Low on each flank of our litter robot, between the front wheel arch and the rear skirt, the drive has to be closed off from shoes and splashes. Fitters take this piece off to reach the drive.

Lengths are from the drive axle, heights from the floor. The body's outline is straight for 160 mm either way and then curves inward with a 1,300 mm radius. The piece should continue that outline. Its supports lie 3 mm inside it, with M4 threads 75 and 230 mm either way, 66 mm up, and back it over its whole height. Wheel arch and rear skirt begin 302 mm from the axle. The cover above ends at 126 mm, and ramps need 45 mm of free height.

Two per robot, 20 a year.

The supports stand 3 mm inside the outline, so 3 mm sheet brings the outside flush with the body. 5052-H32 bends without cracking and stands wet decks; it is powder-coated.

The strip is cut flat by laser, holes included, and its ends are then rolled to 1,300 mm. They come in by only 8 mm, so no special tool is needed. It runs from 52 to 124 mm above the floor: clear of ramps, with a 2 mm gap below the cover. It is about 602 mm long and leaves 1 mm at each end for the joint.

Four 4.5 mm holes match the threads. They lie evenly about the middle, so the same piece fits left and right. One row is enough, because the supports back the upper part.

CAD program (FreeCAD, mm):

```python
"""Side skirt."""

import math
import FreeCAD as App
import Part
from FreeCAD import Vector

BASE_X, BASE_Y = 608, 380
CORNER_R, FLANK_R = 200, 1300
BASE_PLAN = [((BASE_X, 80), 1500), ((590, 317), CORNER_R), ((300, BASE_Y), FLANK_R)]  # corners of one quarter, with their radii
SKIRT_LOW = 52
SKIRT_HIGH = 124
SKIRT_T = 3
SKIRT_X = 302
SKIRT_RAIL_SCREW_X = 75
SKIRT_BRACKET_X = 230
SKIRT_SCREW_Z = (112, 66)
SEAM = 1
CLEAR = {3: 3.4, 4: 4.5, 5: 5.5, 6: 6.6, 8: 9, 10: 11}

# the flank is straight up to FLAT_X, then bends with FLANK_R
(corner_x, corner_y), _ = BASE_PLAN[1]
(flank_x, flank_y), _ = BASE_PLAN[2]
bend = math.atan2(flank_y - corner_y, corner_x - flank_x)
FLAT_X = flank_x - FLANK_R * math.tan(bend / 2)


def on_plan(x):
    """The point on the base's outline at an x, and the direction outward."""
    dx = max(abs(x) - FLAT_X, 0)
    dy = math.sqrt(FLANK_R**2 - dx**2)
    point = Vector(x, BASE_Y - FLANK_R + dy, 0)
    out = Vector(math.copysign(dx, x), dy, 0).normalize()
    return point, out


def both(size):
    return (-size, size)


def outline(inset):
    """The edges of the base's outline between the skirt's square ends, from left to right, and their two end points."""
    r = FLANK_R - inset
    centre = Vector(FLAT_X, BASE_Y - FLANK_R, SKIRT_LOW)
    out = on_plan(SKIRT_X)[1]
    along = Vector(out.y, -out.x, 0)
    end = centre + out * math.sqrt(r**2 - SEAM**2) - along * SEAM
    flat = centre + Vector(0, r, 0)
    mid = centre + ((end - centre) + (flat - centre)).normalize() * r
    left_end, left_mid, left_flat = [Vector(-p.x, p.y, p.z) for p in (end, mid, flat)]
    edges = [
        Part.Arc(left_end, left_mid, left_flat).toShape(),
        Part.LineSegment(left_flat, flat).toShape(),
        Part.Arc(flat, mid, end).toShape(),
    ]
    return edges, left_end, end


def plan_band(low, high, outer, inner):
    """A strip that follows the base's outline, cut square at both ends."""
    outer_edges, outer_left, outer_right = outline(outer)
    inner_edges, inner_left, inner_right = outline(inner)
    right = Part.LineSegment(outer_right, inner_right).toShape()
    left = Part.LineSegment(inner_left, outer_left).toShape()
    wire = Part.Wire(outer_edges + [right] + inner_edges[::-1] + [left])
    return Part.Face(wire).extrude(Vector(0, 0, high - low))


def flank_screws(z):
    frames = [on_plan(x) for x in (*both(SKIRT_RAIL_SCREW_X), *both(SKIRT_BRACKET_X))]
    return [(point + Vector(0, 0, z), out) for point, out in frames]


screws = flank_screws(SKIRT_SCREW_Z[1])

strip = plan_band(SKIRT_LOW, SKIRT_HIGH, 0, SKIRT_T)
bores = [Part.makeCylinder(CLEAR[4] / 2, SKIRT_T + 2, point + out, out * -1) for point, out in screws]

result = strip.cut(bores)
Part.show(result)
```
